- Takes torque from a gear motor and drives a gear wheel, without loading the motor's bearings sideways.
- Distances from the motor's face, along the axis:
  - motor shaft 8 mm, ending at 22, with a flat 3 mm from its axis;
  - ball bearing 15 × 24 × 5 at 7 to 12;
  - chain passing on both sides from 19.8 to 34.1, leaving a radius of 11.7 mm;
  - gear wheel at 36 to 48: 47 teeth, module 1, 20 degrees, profile shift −0.3, centre distance 29.5;
  - ball bearing 8 × 22 × 7 at 48.9 to 55.9.
- Ratio 3.92:1.
- Torque 3 N m in both directions, at up to 47 rpm.
- 100 a year, in a dry but unsealed housing.

A ratio of 3.92 against 47 teeth gives 12 teeth. So few would be undercut at 20 degrees unless shifted by (17 − 12) / 17 = 0.29, so the pinion gets +0.3, matching the wheel.

Pinion, journals and socket are one piece of 42CrMo4, turned and hobbed, with hardened teeth and ground bearing seats. A separate pinion would have little metal left over a bore, as its root is only 10.1 mm across.

The motor's shaft enters a D-shaped socket 15.5 mm deep. At 3 N m its flat bears over 13.5 mm and sees about 95 MPa (3 × 3,000 / (13.5 × 2.65²)). An M4 set screw opposite only holds flat against flat.

The socket is 17 mm outside and clears the chain by 3.2 mm. It then tapers to a 10 mm neck, just under the tooth roots, so the hob can run out. The pinion is 12.8 mm wide and covers the 12 mm wheel with 0.4 mm to spare at each side.

CAD program (CadQuery, mm):

```python
"""Pinion shaft. Runs in two bearings of its own, so that the motor's shaft gives only torque, by its flat: 95 MPa at 3 N m. The neck lets the hob run out."""

from math import acos, atan2, cos, degrees, pi, radians, sin, tan
import cadquery as cq

DRILL_POINT = 140
CHAMFER = 0.5
TUB_W = 200
WALL = 3.04
WALL_X = TUB_W / 2 - WALL
MOTOR_SHAFT_D = 8
FLAT_R = 3
MOTOR_FLAT_W = 5.3
MODULE = 1
PRESSURE_ANGLE = 20
PINION_TEETH = 12
SHIFT = 0.3
BACKLASH = 0.05
GEAR_W = 12
GEAR_GAP = 1
BEARING, SOCKET_BEARING = (8, 22, 7), (15, 24, 5)  # 608 and 6802: bore, outside, width
JOURNAL_OVER = 0.005
JOURNAL_L = 6.8
SHOULDER_PLAY = 0.1
PINION_W = 12.8
PINION_NECK_D = 10
SOCKET_D, SOCKET_L, SOCKET_DRILL, SOCKET_RELIEF_R, SOCKET_SCREW_AT = 17, 15.5, 5.8, 2.2, 9
PLATE_T = 7.94
FOOT_L = 37
PLATE_X = WALL_X - PLATE_T
CHEEK_X, GEAR_X = PLATE_X - FOOT_L, PLATE_X - GEAR_GAP - GEAR_W
SOCKET_X = CHEEK_X - SOCKET_BEARING[2]
PINION_Z = GEAR_X + (GEAR_W - PINION_W) / 2 - SOCKET_X  # from the socket's mouth


def polar(radius, angle):
    return radius * cos(radians(angle)), radius * sin(radians(angle))


def point_length(diameter):
    """How far a drill's point runs ahead of its full diameter."""
    return diameter / 2 / tan(radians(DRILL_POINT / 2))


def gear_tip_radius(teeth, shift):
    return MODULE * (teeth / 2 + 1 + shift)


def gear(teeth, shift, width):
    """Involute teeth, one of them on +x."""
    alpha, tip = radians(PRESSURE_ANGLE), gear_tip_radius(teeth, shift)
    base, root = MODULE * teeth / 2 * cos(alpha), tip - 2.25 * MODULE
    at_base = (pi / 2 + 2 * shift * tan(alpha) - BACKLASH / MODULE) / teeth + tan(alpha) - alpha
    start = max(base, root + 0.4 * MODULE)
    rolls = [acos(base / (start + (tip - start) * k / 4)) for k in range(5)]
    flank = [polar(base / cos(roll), degrees(at_base - tan(roll) + roll)) for roll in rolls]
    foot = polar(root - 0.1, degrees(atan2(flank[0][1] + 0.25 * MODULE, flank[0][0])))
    tooth = (
        cq.Workplane("XY")
        .spline([(x, -y) for x, y in flank])
        .threePointArc((tip, 0), flank[-1])
        .spline(flank[-2::-1], includeCurrent=True)
        .lineTo(*foot)
        .lineTo(foot[0], -foot[1])
        .close()
        .extrude(width)
    )
    body = cq.Workplane("XY").circle(root).extrude(width)
    for k in range(teeth):
        body = body.union(tooth.rotate((0, 0, 0), (0, 0, 1), 360 * k / teeth))
    return body


def journal(bearing, shoulder, end):
    """Radius and height along a bearing's seat, from its shoulder out to the chamfered end."""
    r = (bearing[0] + JOURNAL_OVER) / 2
    return [(r, shoulder), (r, end - CHAMFER if end > shoulder else end + CHAMFER), (r - CHAMFER, end)]


def pinion_shaft_profile():
    """Radius and height outside, without the teeth: from the socket's mouth at z = 0 to its end, then on over the neck."""
    seat, neck = SOCKET_BEARING[2], PINION_NECK_D / 2
    shoulder = PLATE_X - SHOULDER_PLAY - SOCKET_X
    socket = [*journal(SOCKET_BEARING, seat, 0)[::-1], (SOCKET_D / 2, seat), (SOCKET_D / 2, SOCKET_L)]
    pinion = [(neck, SOCKET_L + SOCKET_D / 2 - neck), (neck, shoulder)]
    return socket, pinion + journal(BEARING, shoulder, shoulder + JOURNAL_L)


def socket_outline():
    """The D of the motor's 8 mm shaft, its flat on -x; a relief at each end of the flat lets the cutter clear the shaft's corners."""
    return (
        cq.Sketch()
        .circle(MOTOR_SHAFT_D / 2)
        .push([(-FLAT_R - MOTOR_SHAFT_D / 2, 0)])
        .rect(MOTOR_SHAFT_D, MOTOR_SHAFT_D, mode="s")
        .reset()
        .push([(SOCKET_RELIEF_R - FLAT_R, 0)])
        .slot(MOTOR_FLAT_W, 2 * SOCKET_RELIEF_R, angle=90)
        .reset()
        .clean()
    )


socket, pinion = pinion_shaft_profile()
drill, mouth = SOCKET_DRILL / 2, MOTOR_SHAFT_D / 2 + CHAMFER
shaft = (
    cq.Workplane("XZ")
    .polyline([*socket, *pinion, (0, pinion[-1][1]), (0, SOCKET_L + point_length(SOCKET_DRILL)), (drill, SOCKET_L), (drill, mouth - drill), (mouth, 0)])
    .close()
    .revolve(360, (0, 0), (0, 1))
    .cut(cq.Workplane("XY").placeSketch(socket_outline()).extrude(SOCKET_L))
    .union(gear(PINION_TEETH, SHIFT, PINION_W).translate((0, 0, PINION_Z)))
)
# M4: its screw only holds flat against flat
screw_hole = cq.Workplane("YZ", origin=(0, 0, SOCKET_SCREW_AT)).circle(4 / 2).extrude(SOCKET_D)

result = shaft.cut(screw_hole)
```
